A quadcopter's floor plate needs protection under its nose, where it meets the ground first. The same part locates the feet of two upright camera plates.

Datum: frame centre, x toward the tail.

- It lies flat against the underside of the floor plate, whose nose ends at x -87.5 and is about 39 mm wide.
- Two M3 screws pass up through it at (-72.5, ±16).
- The camera plates' tabs are 7 mm long and 2.5 ±0.1 mm thick, centred at x -79. They come 1.9 mm below the floor plate's underside. Their inner faces must stand 20.1 mm apart, and the camera's screws pull them inward.
- The camera itself stays above this part.
- The ground is 5.5 mm below the floor plate, and the screw heads take 1.65 mm of that.
- 3,000 a year, scraped on grass and concrete.

The tabs come down 1.9 mm, so 2 mm sheet holds their full depth and leaves their ends 0.1 mm inside its underside. With the screw heads it takes 3.65 of the 5.5 mm below the floor plate. I rout it from phenolic laminate.

The slots are 7.2 x 2.7 mm, which takes the thickest tab with 0.1 mm to spare. I put that play on the outboard side. The inner flanks are 20.1 mm apart, and the camera's screws draw the plates against them. A round cutter can't leave square corners, so each slot has 0.9 mm radius reliefs at its ends.

The camera stays above, so the part runs straight across between the slots and ties them together in one piece. Its outline stands about 1 mm outside the floor plate's nose and scrapes before the plate does. The screw holes are plain 3.2 mm.

The model, in OpenSCAD:

```openscad
// Nose bumper.

$fn = 96;

PLATE_T = 2.5;
THIN_T = 2;
M3_HOLE = 3.2;
NOSE_POST = [-72.5, 16];
CAMERA_W = 20;               // HD camera, 20 mm wide, M2 side screws
CAMERA_PLAY = 0.1;
CAMERA_Y = (CAMERA_W + CAMERA_PLAY + PLATE_T) / 2;
TAB_X = -79;
TAB_L = 7;
TAB_PLAY = 0.2;              // the tabs keep the sheet's own thickness
RELIEF_R = 0.9;
TAB_SLOT_W = PLATE_T + TAB_PLAY;
TAB_SLOT_Y = CAMERA_Y + TAB_PLAY / 2;   // the camera's screws draw the plates onto the slots' inner flanks
NOSE_BUMPER = [[-80.2, 0, 8], [-83, 6, 4], [-89, 7.5, 1.5], [-88.2, 17, 8], [-79, 20.3, 12], [-70.8, 21, 3],
               [-66, 15.6, 2], [-70.5, 10, 3]];

// Each spot and its image across the centre line.
module pair(spot) {
    for (side = [1, -1])
        translate([spot[0], side * spot[1]]) children();
}

// The corners of one side, and back along the other.
function whole(half) = concat(half,
    [for (i = [len(half) - 1 : -1 : 0]) let (c = half[i]) if (c[1] != 0) [c[0], -c[1], c[2]]]);

function xy(c) = [c[0], c[1]];
function unit(v) = v / norm(v);

// The arc that rounds corner c, between its neighbours.
function corner_arc(before, c, after) =
    let (p = xy(c), r = c[2],
         u = unit(xy(before) - p),
         v = unit(xy(after) - p),
         turn = atan2(u[1] * v[0] - u[0] * v[1], -u * v),
         centre = p + unit(u + v) * r / cos(turn / 2),
         start = p + u * r * tan(abs(turn) / 2) - centre,
         a = atan2(start[1], start[0]),
         n = ceil($fn * abs(turn) / 360))
    [for (i = [0 : n]) centre + r * [cos(a + turn * i / n), sin(a + turn * i / n)]];

// A flat shape from its corners, each rounded to its own radius.
module outline(corners) {
    n = len(corners);
    polygon([for (i = [0 : n - 1])
        each corner_arc(corners[(i + n - 1) % n], corners[i], corners[(i + 1) % n])]);
}

// Square-ended slot for a camera plate's tab, with cutter reliefs.
module tab_slot() {
    square([TAB_L + TAB_PLAY, TAB_SLOT_W], center = true);
    for (x = [-1, 1], y = [-1, 1])
        translate([x * ((TAB_L + TAB_PLAY) / 2 - RELIEF_R), y * TAB_SLOT_W / 2])
            circle(r = RELIEF_R);
}

linear_extrude(THIN_T)
    difference() {
        outline(whole(NOSE_BUMPER));
        pair(NOSE_POST) circle(d = M3_HOLE);
        pair([TAB_X, TAB_SLOT_Y]) tab_slot();
    }
```
